Each headlight of a toy quadcopter needs a piece that holds a 5 mm LED and a tinted lens in the lamp barrel, throws the stray light forward and shows as a pale ring from outside; with two on each craft, that makes 200,000 a year. Measured back from the barrel's mouth, its seat is 12.16 mm across and 1.8 mm deep, with a 10.2 mm hole through the 1 mm ledge behind. The LED's flange, 5.8 mm across, has its front face 6 mm back, and the lens is a ring 10.3 mm across whose rim rests 0.85 mm back, with a 7.9 mm step reaching 0.45 mm further.

One turned-looking profile does all three jobs, and at this number it is moulded. White ABS makes the visible ring and the reflector without paint.

The ring is 12.1 mm across and 1.8 mm thick, so it fills the seat flush with 0.03 mm of room all round for glue. Inside it, a 10.4 mm recess 0.85 mm deep takes the lens's rim, and an 8.1 mm bowl behind clears the lens's step and reflects. The body narrows rearward from 9.9 to 7 mm, which leaves a wall of 0.96 mm round the LED at the back. Its bore is 5.08 mm, and its back ends at 6 mm, on the LED's flange, which sets how far the LED stands forward.

A small pad at the back takes the mould's gate, clear of the flange, so no gate mark shows or lifts the LED.

The model, in CadQuery:

```python
"""Lamp cup. The pale ring of a headlight, and the reflector that holds its LED; Z = 0 at the barrel's mouth."""

import math
import cadquery as cq

DRAFT = math.tan(math.radians(0.6))
RING_R = 6.05
RING_H = 1.8
LENS_R = 5.2
CUP_GATE = 3.7


def block(x0, x1, y0, y1, z0, z1, draft=DRAFT):
    """A rib, pad or pocket: its size at z1, drafted toward its root or mouth at z0."""
    spread = 2 * abs(z1 - z0) * draft
    return (
        cq.Workplane("XY", origin=((x0 + x1) / 2, (y0 + y1) / 2, z1))
        .rect(x1 - x0, y1 - y0)
        .workplane(offset=z0 - z1)
        .rect(x1 - x0 + spread, y1 - y0 + spread)
        .loft(ruled=True)
    )


cup = (
    cq.Workplane("XZ")
    .polyline([(2.54, -2.2), (2.54, -6.0), (3.5, -6.0), (4.9, -2.8), (4.95, -RING_H), (RING_R, -RING_H), (RING_R, 0), (LENS_R, 0), (LENS_R, -0.85), (4.05, -0.85), (4.0, -2.2)])
    .close()
    .revolve(360, (0, 0, 0), (0, 1, 0))
    .union(block(3, CUP_GATE + 0.6, -0.6, 0.6, -2.8, -6))  # a pad that keeps the gate clear of the LED's flange
)

result = cup
```
